The signal leads of a flow meter carry only about 0.15 mV for each m/s in its throat and run close over coils that switch 25 times a second. An earthed screen is needed over each coil to keep the coil's voltage steps out of the leads.

From the outer face of the earthed yoke, on the coil's axis:
- An M3 screw stands in the middle and clamps yoke and core; a 7 mm washer goes under its head.
- The coil is 21 mm across and lies 4.3 to 13 mm below the face.
- A terminal block reaches 14 mm from the axis along the pipe.
- Board carriers begin 17 mm from the axis along the pipe.
- Steel uprights 16 mm wide already stand beside the coil on the two sides across the pipe.
- The screen must not weaken the magnet's field.
- 4,000 a year.

Voltage steps couple through the air like a small capacitor, so any earthed metal in between stops them. Copper is non-magnetic, leaves the flux in the yoke and makes a good earth contact. At these low frequencies 0.3 mm sheet hardly hinders the field.

The shield is a U, laser cut and bent with 0.5 mm inner radii. Its roof lies on the yoke, and the core's own screw clamps it through a 3.4 mm hole, which also earths it to the yoke without a further part.

The legs stand 14.5 mm from the axis inside, so they pass the terminal block with 0.5 mm to spare and stay clear of the carriers. They reach 12 mm down, to within 1 mm of the coil's lower end. The other two sides stay open, since the steel uprights screen most of them. The width is 18 mm.

The part in FreeCAD (millimetres):

```python
"""Coil shield."""

import FreeCAD as App
import Part
from FreeCAD import Vector

SHIELD_T, SHIELD_R, SHIELD_X, SHIELD_W, SHIELD_H, SHIELD_HOLE = 0.3, 0.5, 14.5, 18, 12, 3.4


def rounded_block(x, top, radius):
    """Block from -SHIELD_H up to top, with its two top edges along y rounded."""
    block = Part.makeBox(2 * x, SHIELD_W, SHIELD_H + top, Vector(-x, -SHIELD_W / 2, -SHIELD_H))
    edges = [e for e in block.Edges
             if abs(e.CenterOfMass.z - top) < 1e-6 and abs(e.CenterOfMass.y) < 1e-6]
    return block.makeFillet(radius, edges)


outer = rounded_block(SHIELD_X + SHIELD_T, SHIELD_T, SHIELD_R + SHIELD_T)
inner = rounded_block(SHIELD_X, 0, SHIELD_R)
hole = Part.makeCylinder(SHIELD_HOLE / 2, 3 * SHIELD_T, Vector(0, 0, -SHIELD_T))
shield = outer.cut(inner).cut(hole)

result = shield
Part.show(result)
```
